When a camera drone comes down by parachute, an airbag bursts out of its belly, and this door must let go at once, straight down, then ride under the bag, which is bonded to its inside by patches, as its wearing plate on stones and stubble. From the nose tip (x right, z aft) the opening spans x ±44 and z 515 to 666 in a body whose belly is a superellipse of exponent 2.8 with half widths and depths of 59/64.5 at z 480, 59/60 at 560, 57/48 at 650 and 53/41.5 at 735, there with exponent 3; the depths count from the height of the nose tip, and the superellipse has its centre 7.5 mm below that height at z 480, 5 below at 560 and 0.5 above at 650 and 735; a ledge 1.1 mm below the outside reaches 2.5 mm into the opening, with an 8 mm magnet at z 522.5 and another at 658.5 on the centre line. In flight the air may suck at it with 7 N, and 200 are needed a year.

The door has two lives: a flush part of the belly, then a plate dragged over stones. Polycarbonate suits both, because it dents and scratches where a brittle sheet would break and cut the bag.

It is vacuum-formed to the belly's double curve and 1.1 mm thick, so on its ledge it lies flush. The sides have 0.5 mm of play and the ends 1.2. All edges are cut straight down, the way it leaves, so nothing hooks as the bag pushes. But the long sides turn up about 10 mm toward the bag, where this cut alone would leave a sharp inner edge of 52°: pressed against stones, that edge or a square corner could cut the bag. So the corners have a radius of 3 mm, which still covers the ledge's corners by 1 mm, and the inner edges have one of 0.5 mm all round. At the long sides it takes about 1 mm of the cut's 1.4 mm height; a radius of 0.7 mm would use up all of it.

It has no hinge, screw or latch that could jam. A magnet glued inside at each end faces the one in the ledge, and the two pairs together have to hold only 7 N. The inside stays smooth, with no ribs that could catch the folded bag.

The model, in build123d:

```python
"""Cushion door."""

from functools import cache
from math import comb, cos, hypot, pi, radians, sin, tan
from build123d import *

RIGHT, LEFT, TOP, BELLY = 1, -1, 1, -1
CUT = Mode.SUBTRACT
TIP_X, ROOT_X = 1400, 186
APEX_Z, TIP_Z = 175, 900
CENTRE_CHORD, TIP_CHORD = 445, 220
SWEEP = (TIP_Z - APEX_Z) / TIP_X
AIRFOIL = {TOP: (0, 3.5, 9.5, 11.9, 4.6, 0), BELLY: (0, 2.9, 3.4, 3.3, 4.2, 0)}  # control heights in % of the chord
EDGE_HALF = 0.7  # half the trailing edge
SKIN, SHELL = 0.8, 1.1
HATCH_SEAM = 0.5
SKIRT, DRAFT, OVERRUN = 8, tan(radians(5)), 1.002  # the forming tools run on past the chord plane and the trailing edge
STUB_EDGE = (0.9991, 0.9)  # the stubs' tools end short of it, and the sheet wraps round
POD = [(202, 60, 60, 60, 2, 2, 0, 0), (228, 60, 60, 60, 2, 2, 0, 0), (290, 59, 68, 62, 2.5, 2.3, 24, 14), (400, 59, 76, 64.5, 3, 2.8, 34, 16),
       (480, 59, 77, 64.5, 3, 2.8, 34, 16), (560, 59, 76, 60, 3, 2.8, 22, 11), (650, 57, 74, 48, 3, 2.8, 0, 0), (735, 53, 69, 41.5, 3, 3, 0, 0),
       (810, 47, 59, 35.7, 3, 3, 0, 0), (885, 39, 45, 30, 2.4, 2.8, 0, 0), (942, 28.5, 38, 20, 2.3, 2.6, 0, 0), (996, 28.5, 38, 20, 2.3, 2.6, 0, 0)]
POD_Z = (POD[0][0], POD[-1][0])
RECESS_Z, RECESS_Y, RECESS_R = (229, 430), -19, 3
GLUE = 0.08
CUSHION_DOOR = ((-44, 44), (515, 666))
END_SEAM = 1.2
DOOR_R, BAG_EDGE_R = 3, 0.5  # of the door's corners, and of its inner edges, which the bag touches


def chord(x):
    return CENTRE_CHORD + (TIP_CHORD - CENTRE_CHORD) * abs(x) / TIP_X


def chord_z(x, part):
    return APEX_Z + SWEEP * abs(x) + part * chord(x)


def airfoil_poles(x, side, depth, land=SKIN):
    """Control points of one face of the wing at x, depth under the outside."""
    nose, tail = chord_z(x, 0) + depth * hypot(1, SWEEP), chord_z(x, 1)
    return [Vector(x, side * (h * chord(x) / 100 + EDGE_HALF * k / 5 - (0, *[depth] * 4, min(depth, land))[k]), nose + (tail - nose) * k * (k - 1) / 20) for k, h in enumerate(AIRFOIL[side])]


def skirted(curve, side, skirt=SKIRT):
    """Half a section, closed by a drafted skirt beyond the chord plane."""
    a, b = curve @ 0, curve @ 1
    lean = Vector(b.X - a.X, 0, b.Z - a.Z).normalized() * skirt * DRAFT
    corners = [b, Vector(b.X, -side * skirt, b.Z) + lean, Vector(a.X, -side * skirt, a.Z) - lean, a]
    return Wire([curve, *(Edge.make_line(p, q) for p, q in zip(corners, corners[1:]))])


def run_on(poles, t):
    """The same curve, drawn only as far as t, short of its end or past it."""
    return [sum((p * comb(n, k) * t**k * (1 - t) ** (n - k) for k, p in enumerate(poles[:n + 1])), Vector()) for n in range(len(poles))]


@cache
def wing_body(x0, x1, side, depth=0.0, overrun=OVERRUN, land=SKIN):
    return Solid.make_loft([skirted(Edge.make_bezier(*run_on(airfoil_poles(x, side, depth, land), overrun if depth else 1)), side) for x in (x0, x1)], ruled=True)


def pod_row(z):
    """The pod's sizes at z, on curves through its rows that never overshoot them."""
    k = max(0, min(len(POD) - 2, sum(row[0] <= z for row in POD) - 1))
    rates = [[(v - u) / (b[0] - a[0]) for u, v in zip(a, b)] for a, b in zip(POD, POD[1:])]
    slopes = [rates[0], *([2 * p * q / (p + q) if p * q > 0 else 0 for p, q in zip(a, b)] for a, b in zip(rates, rates[1:])), rates[-1]]
    h = POD[k + 1][0] - POD[k][0]
    t = (z - POD[k][0]) / h
    return [(1 + 2 * t) * (1 - t) ** 2 * a + t * (1 - t) ** 2 * h * p + t * t * (3 - 2 * t) * b + t * t * (t - 1) * h * q for a, b, p, q in zip(POD[k], POD[k + 1], slopes[k], slopes[k + 1])]


def pod_curve(z, side, depth=0.0):
    """The top or the belly of the pod across z, from right to left."""
    _, half, *sizes = pod_row(z)
    high, full, blend = sizes[side == BELLY::2]
    foot = blend * (0.42 if side == TOP else 0.5) - 0.5

    def spot(turn):
        reach = (abs(cos(turn)) ** full + abs(sin(turn)) ** full) ** (-1 / full)
        rise = reach * sin(turn)
        return Vector((half + blend * (1 - rise) ** 5) * reach * cos(turn), side * (foot + (high - foot) * rise), z)

    turns = [k * pi / 20 for k in range(21)]
    ways = [(spot(t + 0.001) - spot(t - 0.001)) / 0.002 for t in turns]
    points = [spot(t) + Vector(-way.Y, way.X).normalized() * side * depth for t, way in zip(turns, ways)]
    return Edge.make_spline(points, [ways[0], ways[-1]], parameters=turns, scale=False)


@cache
def pod_body(side, depth=0.0):
    first, last = POD_Z[0] - 80, POD_Z[1] + 80
    return Solid.make_loft([skirted(pod_curve(first + (last - first) * k / 40, side, depth), side, SKIRT + 2) for k in range(41)])


def block(xs, ys, zs):
    return Solid.make_box(*(max(v) - min(v) for v in (xs, ys, zs)), Plane((min(xs), min(ys), min(zs))))


def plan(y):
    """A sketch plane whose two axes are x and z; its normal points to the belly."""
    return Plane.XZ.offset(-y)


def profile(x):
    """A sketch plane whose two axes are z and y; its normal points to the left."""
    return Plane.ZY.offset(-x)


@cache
def recess(depth=0.0):
    """What the camera recess takes out of the belly."""
    (z0, z1), y = (RECESS_Z[0] - depth, RECESS_Z[1] + depth), RECESS_Y + depth
    with BuildPart() as cutter:
        with BuildSketch(profile(0)) as side_view:
            Polygon((z0, y), (z0 - 60 * DRAFT, y - 60), (z1 + 60 * DRAFT, y - 60), (z1, y), align=None)
            fillet(side_view.vertices().group_by(Axis.Y)[-1], RECESS_R + depth)
        extrude(amount=100, both=True)
    return cutter.part


@cache
def centre_body(side, depth=0.0):
    """Pod and wing stubs as one solid, a little longer and wider than the shells."""
    pod = pod_body(side, depth)
    if side == BELLY:
        pod = (pod - recess(depth)).solid()
        pod = pod.fillet(RECESS_R - depth, pod.faces().sort_by(SortBy.AREA).filter_by(GeomType.BSPLINE)[-1].inner_wires()[0].edges())
    return (pod + [wing_body(hand * 54, hand * (ROOT_X + 6), side, depth, *STUB_EDGE) for hand in (RIGHT, LEFT)]).solid()


@cache
def centre_shell(side):
    return (centre_body(side) & block((-ROOT_X, ROOT_X), (side * GLUE, side * 100), (POD_Z[0] + GLUE, POD_Z[1] - GLUE))) - centre_body(side, SHELL)


def grown(area, by):
    return [(low - by, high + by) for low, high in area]


def upright(sketch, y0=-100, y1=100):
    """A plan drawn out from y0 to y1."""
    return Compound([Solid.extrude(plan(y0) * face, (0, y1 - y0, 0)) for face in sketch.faces()])


def door_plan():
    """The opening less the play all round, with rounded corners."""
    (x0, x1), (z0, z1) = grown(CUSHION_DOOR, -HATCH_SEAM)[0], grown(CUSHION_DOOR, -END_SEAM)[1]
    with BuildSketch() as sketch:
        with Locations(((x0 + x1) / 2, (z0 + z1) / 2)):
            RectangleRounded(x1 - x0, z1 - z0, DOOR_R)
    return sketch.sketch


shell = centre_shell(BELLY)
keep = door_plan()
cuts = None
holes = ()

with BuildPart() as skin:
    add(shell)
    if keep:
        add(upright(keep), mode=Mode.INTERSECT)
    if cuts:
        add(upright(cuts), mode=CUT)
    if holes:
        add([place * Solid.make_cylinder(d / 2, 12, Plane.XY.offset(-8)) for place, d in holes], mode=CUT)
    fillet(skin.faces().filter_by(GeomType.BSPLINE).sort_by(Axis.Y)[-1].edges(), BAG_EDGE_R)  # round the inside, toward the bag

result = skin.part
```
